Small open blossoms decorate an automaton: two sit in her hair and two stand in the basket at her feet. One design serves both places.

- In the basket they stand on flat felt, 15 mm apart from centre to centre. Each may be turned on its axis to suit its neighbour.
- The basket's handle leaves 20 mm of height above the felt.
- In the hair they sit on an uneven wig, on a head that turns and nods.
- They are seen from above and from the side, at arm's length, and should look like frilled petals round a centre.
- Dusting with a soft brush must not break the rim.
- They are coloured by hand. 400 a year.

A frilled cup with a ball in it has undercuts that would need a costly mould. At 400 a year, printing in resin is simpler, and its surface takes paint well.

The cup stands on a flat foot of 6.6 mm, which gives the glue a seat on felt or hair. It is 8 mm high and opens steadily upward, with a lean of roughly 40° at most, so it prints from the foot up without props under the petals.

Seven waves grow toward the rim and make the petals. They reach 7.7 mm from the axis at their crests and 4.9 mm in the valleys. Turned so that a crest faces a valley, two blossoms fit at 15 mm. The rim is about 1 mm thick at the crests and in the valleys, but only 0.6 mm on the steep flanks between them. That still stands a soft brush: 1 N at the rim, on a flank 4 mm wide and 4 mm high, bends it with 4 N mm. Its section modulus is 4 × 0.6² / 6 = 0.24 mm³, so the stress is 17 MPa, and common printing resins bear 40 MPa or more. The lowest 4 mm are solid. A ball of 4.4 mm, sunk slightly into the floor, forms the centre.

CAD program (CadQuery, mm):

```python
"""Blossom. A frilled cup of petals."""

import math
import cadquery as cq


def polar(r, degrees):
    return r * math.cos(math.radians(degrees)), r * math.sin(math.radians(degrees))


def steps(a, b, count):
    """count equal steps from a to b, both ends included."""
    return [a + (b - a) * k / count for k in range(count + 1)]


def wire_through(points):
    """A ring is two halves, so that a loft can't twist it."""
    count, ring = len(points), [*points, points[0]]
    way = lambda k: ((points[(k + 1) % count] - points[k - 1]) * 8 - points[(k + 2) % count] + points[k - 2]) / 12
    return cq.Wire.assembleEdges([
        cq.Edge.makeSpline(ring[a:b + 1], tangents=[way(a), way(b)], parameters=list(range(a, b + 1)), scale=False)
        for a, b in ((0, count // 2), (count // 2, count))
    ])


def lofted(rings):
    """A solid through closed rings of points; the first and the last are flat."""
    return cq.Workplane(obj=cq.Solid.makeLoft([wire_through(r) for r in rings]))


ring = lambda r, z, frill: [
    cq.Vector(*polar(r + frill * math.cos(math.radians(7 * a)), a), z) for a in steps(0, 360, 42)[:-1]
]

blossom = (
    lofted([ring(3.3, 0, 0), ring(4.1, 2.5, 0.3), ring(5, 5.5, 0.8), ring(6.3, 8, 1.4)])
    .cut(lofted([ring(1.8, 4, 0.1), ring(3.6, 6, 0.7), ring(5.5, 8.5, 1.4)]))
    .union(cq.Workplane("XY", origin=(0, 0, 5.5)).sphere(2.2))
)

result = blossom
```
